A small servo's motor needs a pinion on its shaft.

Measured from the motor's front face:
- Shaft 1.5 mm in diameter, ending at 3.8 mm. A bearing boss, 4.5 mm across, reaches 1.4 mm.
- The gear to be driven, in glass-filled nylon: 50 teeth, module 0.3, 20°, tip 15.27 mm, tooth 0.30 mm on the pitch circle. It lies between 2.2 and 3.4 mm, with its axis 9 mm away. The step is 5:1.
- The motor is fitted with the pinion already on it, through a round hole of 4.55 mm.

It runs at 9,500 rpm and must pass 3.5 mN m at stall in both directions without slipping on the plain shaft. We need 30,000 a year.

A 5:1 step to 50 teeth means ten teeth, and these leave little metal: the root circle is 2.49 mm across, so only 0.5 mm remains round the shaft. A plastic ring that thin would creep under a press fit and slip. Free-cutting brass holds the fit and turns quickly, so the blank is turned from rod, reamed and hobbed.

The bore is 1.48 mm, for 0.02 mm of interference, with a 0.15 mm lead-in at the end that meets the shaft first. The pinion is 2 mm long and ends flush with the shaft, so it overlaps the nylon gear by 0.4 mm at each side.

The nylon teeth are thin, which lets mine be thick: 0.55 mm on the pitch circle. The tips are 3.84 mm across and pass the 4.55 mm hole.

The part in build123d (millimetres):

```python
"""Motor pinion. Its end toward the motor is at z = 0, which lies 1.8 mm from the motor's front face."""

import math
from collections import namedtuple
from build123d import *

DEEP_DRAFT = 0.6
SMALL_LEAD_IN = 0.15
Mesh = namedtuple("Mesh", "module teeth tips thickness backlash gaps")
PINION, WHEEL = 0, 1
MESH_1 = Mesh(0.3, (10, 50), (3.84, 15.27), 0.55, 0.3, (0.4, 0.4))
PRESSURE_ANGLE = 20
PINION_L, PINION_BORE = 2, 1.48


def up(z):
    return Plane.XY.offset(z)


def polar(r, degrees):
    return r * math.cos(math.radians(degrees)), r * math.sin(math.radians(degrees))


def lean(height, degrees=DEEP_DRAFT):
    return height * math.tan(math.radians(degrees))


def tip_radius(mesh, gear):
    return mesh.tips[gear] / 2


def teeth(plane, mesh, gear):
    """Involute teeth with round roots. A wheel has a tooth on +x, a pinion a gap."""
    module, count, gap = mesh.module, mesh.teeth[gear], mesh.gaps[gear]
    angle, step = math.radians(PRESSURE_ANGLE), 360 / count
    base, tip = module * count / 2 * math.cos(angle), tip_radius(mesh, gear)
    root = module * (sum(mesh.teeth) / 2 - gap) - tip_radius(mesh, 1 - gear)
    foot = max(base, root + gap * module)
    thickness = mesh.thickness if gear == PINION else module * (math.pi - mesh.backlash) - mesh.thickness

    def half(r):
        roll = math.acos(base / r)
        return math.degrees(thickness / (module * count) + math.tan(angle) - angle - math.tan(roll) + roll)

    flank = [foot, foot + 0.4 * (tip - foot), tip]
    with BuildSketch(plane) as sketch:
        with BuildLine():
            for k in range(count):
                middle = step * (k if gear == WHEEL else k + 0.5)
                rising = [polar(r, middle - half(r)) for r in flank]
                falling = [polar(r, middle + half(r)) for r in reversed(flank)]
                ThreePointArc(*rising)
                Line(rising[-1], falling[0])
                ThreePointArc(*falling)
                ThreePointArc(falling[-1], polar(root, middle + step / 2), polar(foot, middle + step - half(foot)))
        make_face()
    return sketch.sketch


def turned(points):
    """A solid of revolution about z from its (radius, z) profile."""
    with BuildPart() as solid:
        with BuildSketch(Plane.XZ):
            Polygon(*points, align=None)
        revolve(axis=Axis.Z)
    return solid.part


def socket(d, mouth, floor, lead_in=SMALL_LEAD_IN, angle=0):
    """The room of a round hole from z = mouth to z = floor, with its lead-in."""
    inward = math.copysign(lead_in, floor - mouth)
    return turned([(0, mouth), (d / 2 + lead_in, mouth), (d / 2, mouth + inward), (d / 2 - lean(abs(floor - mouth), angle), floor), (0, floor)])


with BuildPart() as pinion:
    extrude(teeth(up(0), MESH_1, PINION), PINION_L)
    add(socket(PINION_BORE, 0, PINION_L), mode=Mode.SUBTRACT)

result = pinion.part
```
